Across a carrier, behind its front drums, runs a frame that holds a rail for hand tools. Its upper member is wanted. From the middle of that member: a steel post, 50.8 mm square, stands behind it; a leg, 50.8 mm along the member and 25.4 mm deep, meets its underside 674.6 mm out at each end; a wear strip 19 mm wide lies on top. Four lugs bolt to its front face with M6 bolts, 120 and 455 mm to each side. The bolts have spacer tubes, 9.5 mm across and 23.5 mm long, so that they can be tightened hard. It carries 10 kg of tools, and must bear a fore-and-aft push of 200 N at either end. Two a year, outdoors.

Square tube gives flat faces for post, legs, strip and lugs alike. I choose 25.4 mm S355 tube with 1.9 mm walls, sawn to 1,400 mm so that it ends flush with the outer faces of the legs.

Each bolt has a 6.6 mm hole through both walls, opened to 10 mm in the front wall only. The spacer slides in from the front and lands on the inside of the back wall. At 25.4 − 1.9 = 23.5 mm it ends flush with the front face, under the lug, so tightening the bolt can't crush the tube.

The holes make the weakest section. At the inner ones, a 200 N push at the end gives 200 × 580 = 116,000 N mm on a section modulus of about 810 mm³, or 143 MPa, even if the tube gets no help from the rest of the frame. The tools add little to that.

The part in build123d (millimetres):

```python
"""Portal top bar."""

import math
from build123d import *

SHEET = 3.04
SHEET_THICK = 4.76
PLATE_S = 6.35
PLATE_M = 9.53
PLATE_XL = 15.88
TUBE_WALL, TUBE_WALL_HEAVY = 1.9, 3
CLEARANCE = {3: 3.4, 4: 4.5, 5: 5.5, 6: 6.6, 8: 9, 10: 11, 12: 13.5}
SPACER_HOLE = 10
WHEELBASE = 1800
SHELL_R = 300
BOSS_H = 15
SPIKE_H = 55
SPIKE_TIP_R = 6
SPIKE_LEAN = 2
AXLE_Z = (SHELL_R + BOSS_H + SPIKE_H - SPIKE_TIP_R) * math.cos(math.radians(SPIKE_LEAN)) + SPIKE_TIP_R
MOTOR_Z = 541
BACKBONE = 101.6
LONGERON, LONGERON_AT, LONGERON_BOLTS = 31.75, 163, (-110, -250)
WEB_Y = LONGERON_AT + LONGERON / 2
BACKBONE_Y = WEB_Y + SHEET_THICK
DECK_Z = 300
HOUSING_FACE = 137
YOKE_Y = -65
FRONT_END_Y = WHEELBASE / 2 + YOKE_Y - PLATE_XL - PLATE_M
REAR_END_Y = WHEELBASE / 2 - HOUSING_FACE - PLATE_M
RAIL = 50.8
RAIL_X = 690
RAIL_RISE = 254
SOCKET_L = 130
BAR = 25.4
PORTAL_W = 1400
PORTAL_TOP = 730
PORTAL_LEG_H = 40
LUG_X = (-455, -120, 120, 455)
BOX_Z = 781
CARRIER_Y = 95
CARRIER_L = 180
CARRIER_BOLT_X = 70
BACK = (0, 1, 0)


def facing(point, direction):
    """A place whose z points along the direction."""
    return Plane(point, z_dir=direction).location


def tube_section(w, h, wall=TUBE_WALL):
    with BuildSketch() as section:
        RectangleRounded(w, h, 2 * wall)
        RectangleRounded(w - 2 * wall, h - 2 * wall, wall, mode=Mode.SUBTRACT)
    return section.sketch


def bores(d, places, depth=30):
    """Holes through a wall of the part that is open, each along the z of its place."""
    with Locations(*places):
        Cylinder(d / 2, depth, mode=Mode.SUBTRACT)


def make_tube(w, h, length, wall=TUBE_WALL, cross_holes=()):
    """A sawn tube along z about its middle; cross holes run along y, and take a spacer from +y."""
    with BuildPart() as tube:
        extrude(tube_section(w, h, wall), length / 2, both=True)
        if cross_holes:
            bores(CLEARANCE[6], [facing((0, 0, z), BACK) for z in cross_holes], 2 * h)
            bores(SPACER_HOLE, [facing((0, h / 2, z), BACK) for z in cross_holes], h)
    return tube.part


def both_ways(values):
    return [s * v for s in (-1, 1) for v in values]


CROSS_MEMBER_L = 2 * RAIL_X - RAIL
PORTAL_POST_L = PORTAL_TOP - AXLE_Z - BACKBONE / 2
CARRIER_POST_L = BOX_Z - BAR - (AXLE_Z + DECK_Z + SHEET + PLATE_S)
TUBES = {
    "Upper longeron": (LONGERON, LONGERON, 2 * MOTOR_Z, TUBE_WALL_HEAVY, LONGERON_BOLTS),
    "Lower longeron": (LONGERON, LONGERON, 2 * MOTOR_Z, TUBE_WALL_HEAVY, ()),
    "Front backbone": (BACKBONE, BACKBONE, FRONT_END_Y - BACKBONE_Y, TUBE_WALL_HEAVY, ()),
    "Rear backbone": (BACKBONE, BACKBONE, REAR_END_Y - BACKBONE_Y, TUBE_WALL_HEAVY, ()),
    "Cross member": (RAIL, RAIL, CROSS_MEMBER_L, TUBE_WALL, ()),
    "Centre post": (RAIL, RAIL, RAIL_RISE - RAIL - BACKBONE, TUBE_WALL, ()),
    "Implement socket": (RAIL, RAIL, SOCKET_L, TUBE_WALL_HEAVY, ()),
    "Portal post": (RAIL, RAIL, PORTAL_POST_L, TUBE_WALL, ()),
    "Portal top bar": (BAR, BAR, PORTAL_W, TUBE_WALL, LUG_X),
    "Portal low bar": (BAR, BAR, PORTAL_W, TUBE_WALL, ()),
    "Portal leg": (RAIL, BAR, PORTAL_LEG_H, TUBE_WALL, ()),
    "Carrier post": (RAIL, RAIL, CARRIER_POST_L, TUBE_WALL, ()),
    "Carrier spine": (RAIL, BAR, 2 * CARRIER_Y - BAR, TUBE_WALL, ()),
    "Carrier rail": (BAR, BAR, CARRIER_L, TUBE_WALL, both_ways([CARRIER_BOLT_X])),
}

result = make_tube(*TUBES['Portal top bar'])
```
